- Where it sits: inside a hollow welded pedestal that holds the rear end of a clamping mandrel. One is needed level with the lower edge of the mandrel's root plate and one just above the plate.
- Space between walls: 210 mm from front plate to back plate, 380 mm between the side walls.
- The root plate is bolted to the front plate from 1500 to 1975 mm above the floor. The two parts sit at 1505 and 1995 mm.
- Load: if the root is held rigidly, the mandrel brings a moment of 86 kN m to the front plate.
- Two 16 mm water hoses pass up through the lower one and a 6 mm gas hose through both. A fitter's hand must reach the water unions.
- Six a year, for three machines.

The front plate needs backing at both ends of the mandrel's root, and the hoses need a way through. A flat plate with one large opening does both.

It is cut from 10 mm S235, 210 x 380 mm, to fill the space between the walls, and welded to the front plate and both side walls.

The opening is 150 x 260 mm with 30 mm corner radii, wide enough for a hand and all three hoses. It leaves 60 mm of plate beside each side wall and 30 mm at front and back.

If the two shelves took the whole moment between them, 490 mm apart, each would carry 86 / 0.49 = 175 kN. On two strips of 60 x 10 mm that is 146 MPa, below the yield of S235. The strips pass it on to the side walls, in shear over 210 x 10 mm at each: 42 MPa.

This counts on the force coming in beside the opening. At the upper shelf it does, since the root's bolts pull there, 135 mm to either side of the middle. At the lower one the root plate pushes, and across the opening too. The 30 mm strip in front of the opening can't bridge it alone: with the 175 kN spread evenly over 380 mm, 120 kN would fall on that strip and bend it at about 1700 MPa, even with both ends held. The front plate and the root plate, 20 and 25 mm thick, have to carry that share across to the sides. With their ends free to turn, that is 120 x 0.26 / 8 = 3.9 kN m. Shared by the lowest 100 mm of the root plate and the front plate behind it, it bends the front plate at about 200 MPa and the root plate at 250 MPa, below the yield of their S235 and S355.

CAD program (FreeCAD, mm):

```python
"""Pedestal shelf.

z = 0 is its top face, which lies 1510 or 2000 above the floor; the back plate is at x = -1990 and the front plate at x = -1780."""

import FreeCAD as App
import Part
from FreeCAD import Vector


def both(half, about=0):
    return about - half, about + half


COLUMN_X = 1880
CROSSBEAM_W = 240
PEDESTAL_BACK, PEDESTAL_FACE = both(CROSSBEAM_W / 2, -COLUMN_X)
PEDESTAL_T = 20
PEDESTAL_SKIN = 10
PEDESTAL_INSIDE = PEDESTAL_BACK + PEDESTAL_SKIN, PEDESTAL_FACE - PEDESTAL_T
RECESS_HALF = 190
HAND_HOLE = (150, 260)  # in the pedestal's shelves


def block(xs, ys, zs):
    """A box between two limits along each axis."""
    return Part.makeBox(xs[1] - xs[0], ys[1] - ys[0], zs[1] - zs[0], Vector(xs[0], ys[0], zs[0]))


plate = block(PEDESTAL_INSIDE, both(RECESS_HALF), (-PEDESTAL_SKIN, 0))
hole = block(
    both(HAND_HOLE[0] / 2, sum(PEDESTAL_INSIDE) / 2),
    both(HAND_HOLE[1] / 2),
    (-PEDESTAL_SKIN, 0),
)
upright = [e for e in hole.Edges if e.BoundBox.ZLength > PEDESTAL_SKIN / 2]
hole = hole.makeFillet(30, upright)

result = plate.cut(hole)
Part.show(result)
```
